Six cast insulators hold the 400 V bars of a transformer. The coils never sit exactly where drawn, so the gap between an insulator's face and its bar varies from 0 to 6 mm, and is normally 2 mm. We want a packing piece to fill it, so that tightening the bolts doesn't bend the insulator. A bar may be left 1 mm out.

Each insulator has two M12 threads, 68 mm apart, one above the other. Round the lower one its face is only a lobe of 15 mm radius. The bar behind the bolt heads is at least 75 mm wide, and may have slots 16 mm wide at the bolts. The packing stays clamped for the transformer's life in a dry room, next to warm bars; it need not carry current. With one at each insulator we use 1,800 a year.

One thickness does the whole job. At 2 mm a single shim fills the normal gap, none to three cover 0 to 6 mm, and the nearest choice is never more than 1 mm out. Fitters then have one part to stock and count.

The outline is a slot shape, 98 x 30 mm, with its ends centred on the two bolts. It matches the insulator's lower lobe, so it supports the full face there and nothing sticks out. It is also wider than a 16 mm slot in the bar, so it bridges the slot and bears on copper at both sides.

The holes are closed, 13.5 mm for M12. The bolts must come out to change a shim, but it can't slip away if one works loose.

I laser-cut it from brass sheet and tumble off the burrs, which would otherwise hold the faces apart. Brass doesn't rust, and it doesn't creep under the bolts as a plastic packing would when warm.

CAD program (CadQuery, mm):

```python
"""Bar shim."""

import cadquery as cq

CLEAR = {3: 3.4, 4: 4.5, 5: 5.5, 6: 6.6, 8: 9, 10: 11, 12: 13.5, 16: 17.5}  # clearance holes
BAR_M = 12
BAR_BOLTS_Z = (1204, 1272)
SHIM_T = 2
LOBE_R = 15


def make_bar_shim():
    return link(BAR_BOLTS_Z[1] - BAR_BOLTS_Z[0], 2 * LOBE_R, SHIM_T, CLEAR[BAR_M])


def link(span, width, t, hole):
    return (
        cq.Workplane("XY")
        .slot2D(span + width, width)
        .pushPoints([(-span / 2, 0), (span / 2, 0)])
        .circle(hole / 2)
        .extrude(t)
    )


result = make_bar_shim()
```
